Inside a micro servo, a double gear on a fixed 1.0 mm steel pin makes the second reduction and drives the third. It rests on a pedestal of radius 0.95, whose top is Z 0; the deck around it is at Z −0.4.

- Driver, 4.2 away: 11 teeth, module 0.15, 20°, tip 2.04, shift 0.15, Z 0 to 1.2. The driver's own pedestal has a radius of 0.6 and the same height.
- Driven wheel, 4.6 away on the opposite side: 27 teeth, module 0.25, 25°, tip 7.08, Z 1.2 to 2.05. Pinion shift 0.1. Under it, on its axis, a fixed bush of radius 1.0 stands up to Z 1.05.
- Another gear on the same pin stands on top, at Z 2.05.

Ratios are 46:11 and 2.7. Backlash 0.04; walls 3.63 from the axis. It turns at about 1,950 rpm and carries 9 mN·m at stall. Make 200,000 a year.

The first ratio needs 46 teeth. At module 0.15 that wheel is 7.0 over its tips, which clears the walls by 0.13, and the driver's pedestal and the driven wheel's bush by 0.1 each.

The wheel is 0.95 thick, so it stays 0.25 below the 27-tooth wheel that overlaps it. Above it, a 10-tooth pinion 1.1 long reaches Z 2.05. It meshes over the driven wheel's full 0.85, and its end carries the gear above.

The pinion's teeth are the ones to watch: 9 / 3.39 is 2.7 N on the wheel at stall, but 9 / 1.24 is 7.2 N on the pinion. Over the 0.85 of face its roots then carry about 60 MPa (Lewis, one pair of teeth), against acetal's yield of 65 to 70. Moulded acetal copes at the drawn centres, with little to spare, and needs no cutting of such fine teeth on each piece. Centres opened by 0.05 take the roots past yield at stall, so the first mouldings need a stall test at their widest centres.

The bore is 1.04, a running play of 0.04. The gate lies in a pocket 0.35 deep at radius 2.2. That is beyond the pedestal, where the underside passes 0.4 over the deck, so a gate stub touches nothing.

The part in build123d (millimetres):

```python
"""Gear 2."""

import math
from collections import namedtuple
from build123d import *

TRAY_Z = 11.45
Stage = namedtuple("Stage", "module angle centres pinion pinion_d wheel wheel_d shift")  # tip diameters; the shift is the pinion's
STAGES = [
    Stage(0.15, 20, 3.225, 10, 1.92, 33, 5.15, 0.35),  # motor pinion to gear 1
    Stage(0.15, 20, 4.2, 11, 2.04, 46, 7.0, 0.15),  # gear 1 to gear 2
    Stage(0.25, 25, 4.6, 10, 3.04, 27, 7.08, 0.1),  # gear 2 to gear 3
    Stage(0.35, 25, 4.6, 8, 3.62, 18, 6.95, 0.2),  # gear 3 to gear 4
    Stage(0.35, 25, 4.6, 8, 3.62, 18, 6.95, 0.2),  # gear 4 to the output gear
]
BACKLASH, TIP_CLEAR = 0.04, 0.04
RUN_PLAY, BORE_LEAD = 0.04, 0.08
WHEEL_GAP = 0.25
THRUST_R = 0.95
GEAR_4_FOOT = WHEEL_GAP
PEDESTAL = 0.4  # gear 2's gate passes this far over the deck
GEAR_2_WHEEL = 0.95
GEAR_3_WHEEL = 0.85
GEAR_1_Z = GEAR_2_Z = TRAY_Z + PEDESTAL
GEAR_3_Z = GEAR_2_Z + GEAR_2_WHEEL + WHEEL_GAP
GEAR_4_Z = GEAR_3_Z + GEAR_3_WHEEL + WHEEL_GAP
GATE_POCKET_D, GATE_POCKET_DEEP = 1.0, 0.35  # each pin gate tears off below its face
GATE_R = 2.2
PIN_A_D = 1.0


def level(z):
    return Plane.XY.offset(z)


def disc(x, z, radius):
    with BuildSketch(level(z)) as plan:
        with Locations((x, 0)):
            Circle(radius)
    return plan.sketch


def polar(radius, degrees):
    return radius * math.cos(math.radians(degrees)), radius * math.sin(math.radians(degrees))


def involute(angle):
    return math.tan(angle) - angle


def involute_teeth(z, stage, count, shift, tip, root, first):
    """A spur gear's plan; one arc, tangent to both flanks, forms each root. A tooth stands at the angle first."""
    alpha, step = math.radians(stage.angle), 360 / count
    base = stage.module * count / 2 * math.cos(alpha)

    def roll(radius):
        return math.acos(min(base / radius, 1))

    def half_tooth(radius):
        return math.degrees((math.pi / 2 + 2 * shift * math.tan(alpha)) / count + involute(alpha) - involute(roll(radius)))

    def arc_bottom(radius):
        gap = math.radians(step / 2 - half_tooth(radius))
        slope = roll(radius) + gap
        return radius * (math.cos(gap) - math.sin(gap) * (1 - math.sin(slope)) / math.cos(slope))

    foot = min((root + stage.module * k / 100 for k in range(100)), key=lambda radius: abs(arc_bottom(radius) - root))
    radii = [foot + (tip - foot) * k / 6 for k in range(7)]
    with BuildSketch(level(z)) as plan:
        with BuildLine():
            for at in (first + k * step for k in range(count)):
                rising, falling = ([polar(r, at + side * half_tooth(r)) for r in radii] for side in (-1, 1))
                Spline(rising)
                ThreePointArc(rising[-1], polar(tip, at), falling[-1])
                Spline(falling)
                ThreePointArc(falling[0], polar(root, at + step / 2), polar(foot, at + step - half_tooth(foot)))
        make_face()
    return plan.sketch


def pinion(number, z, toward):
    """That stage's pinion, with a tooth toward its wheel."""
    stage = STAGES[number]
    return involute_teeth(z, stage, stage.pinion, stage.shift, stage.pinion_d / 2, stage.centres - stage.wheel_d / 2 - TIP_CLEAR, toward)


def wheel(number, z, toward):
    """That stage's wheel, with a gap toward its pinion; its shift is what the centres and the backlash leave."""
    stage = STAGES[number]
    alpha, teeth = math.radians(stage.angle), stage.pinion + stage.wheel
    working = math.acos(stage.module * teeth / 2 * math.cos(alpha) / stage.centres)
    shift = ((involute(working) - involute(alpha)) * teeth - BACKLASH / stage.module) / (2 * math.tan(alpha)) - stage.shift
    return involute_teeth(z, stage, stage.wheel, shift, stage.wheel_d / 2, stage.centres - stage.pinion_d / 2 - TIP_CLEAR, toward + 180 / stage.wheel)


def gate_pocket(radius, z):
    """The plan of the pocket that a pin gate lies in."""
    with BuildSketch(level(z)) as plan:
        with Locations((0, -radius)):
            Circle(GATE_POCKET_D / 2)
    return plan.sketch


def rims(part, diameter):
    """The whole circles of that diameter."""
    return part.edges().filter_by(GeomType.CIRCLE).filter_by(lambda e: e.is_closed and abs(2 * e.radius - diameter) < 0.001)


def compound_gear(lower, lower_high, upper, upper_high, shaft, pocket, boss=0.0, foot=0.0, play=RUN_PLAY):
    """Two toothed plans, one on the other, with a running bore; pocket is the plan of the gate's, boss and foot are thrust bosses on top and below."""
    top = lower_high + upper_high
    with BuildPart() as gear:
        extrude(lower, lower_high, dir=(0, 0, 1))
        extrude(upper, upper_high, dir=(0, 0, 1))
        if boss:
            extrude(disc(0, top, THRUST_R), boss)
        if foot:
            extrude(disc(0, 0, THRUST_R), -foot)
        extrude(pocket, GATE_POCKET_DEEP, mode=Mode.SUBTRACT)
        extrude(disc(0, -foot, (shaft + play) / 2), foot + top + boss, mode=Mode.SUBTRACT)
        chamfer(rims(gear, shaft + play).sort_by(Axis.Z)[0], BORE_LEAD)
    return gear.part


face = GEAR_4_Z - GEAR_4_FOOT - GEAR_2_Z - GEAR_2_WHEEL

result = compound_gear(wheel(1, 0, 0), GEAR_2_WHEEL, pinion(2, GEAR_2_WHEEL, 180), face, PIN_A_D, gate_pocket(GATE_R, 0))
```
